The satellite receiver on our cleaning drone stands in a small housing on a mast, and wash water must stay out of it. Please design the seal between floor and cover.

Take the centre of the floor as datum. The floor is 47.4 x 57.4 mm (x by y) with 4 mm corners. On it stand a 30 x 30 mm plinth for the receiver and four round collars, 5.6 mm across, at x = ±12 and y = ±24. Screws run up through the collars. The cover has a flat ledge above the floor, with an opening 41 x 39 mm round the receiver. When the collars touch the ledge, 2.1 mm remains between ledge and floor. Both parts are printed and painted plastic, and the screws go into plastic. 40 a year.

Water can come in round the rim and up the four screws, so the seal must close round both. I make it one flat frame: its outside is the floor's outline, its inside the ledge's 41 x 39 mm opening, so it lies under the whole ledge. Four 5.6 mm holes fit round the collars. About 1.7 mm of foam is left on the inner side of each hole and 1.9 mm on the outer. The collars also locate the frame during assembly.

The screws hold in plastic, so the seal must be soft. Closed-cell EPDM foam, 3 mm thick, is squeezed to 2.1 mm, 30%. The collars stop the cover there, so nobody can crush it by overtightening.

A laser cuts the frame and its holes from sheet in one pass.

The part in FreeCAD (millimetres):

```python
"""GPS gasket. It goes round the module and round each screw."""

import FreeCAD as App
import Part
from FreeCAD import Vector

GPS_FLOOR = (47.4, 57.4, 3)
GPS_WALL, GPS_CORNER, GPS_SCREWS = 2, 6, [(x, y) for x in (-12, 12) for y in (-24, 24)]
GPS_SEAL_T = 3
GPS_OPENING = (41, 39)
GPS_COLLAR_D = 5.6


def rounded_box(length, width, height, radius):
    box = Part.makeBox(length, width, height, Vector(-length / 2, -width / 2, 0))
    upright = [e for e in box.Edges if e.BoundBox.ZLength > height / 2]
    return box.makeFillet(radius, upright)


gasket = rounded_box(*GPS_FLOOR[:2], GPS_SEAL_T, GPS_CORNER - GPS_WALL)
gasket = gasket.cut(rounded_box(*GPS_OPENING, GPS_SEAL_T, 2))
for x, y in GPS_SCREWS:
    gasket = gasket.cut(Part.makeCylinder(GPS_COLLAR_D / 2, GPS_SEAL_T, Vector(x, y, 0)))

result = gasket
Part.show(result)
```
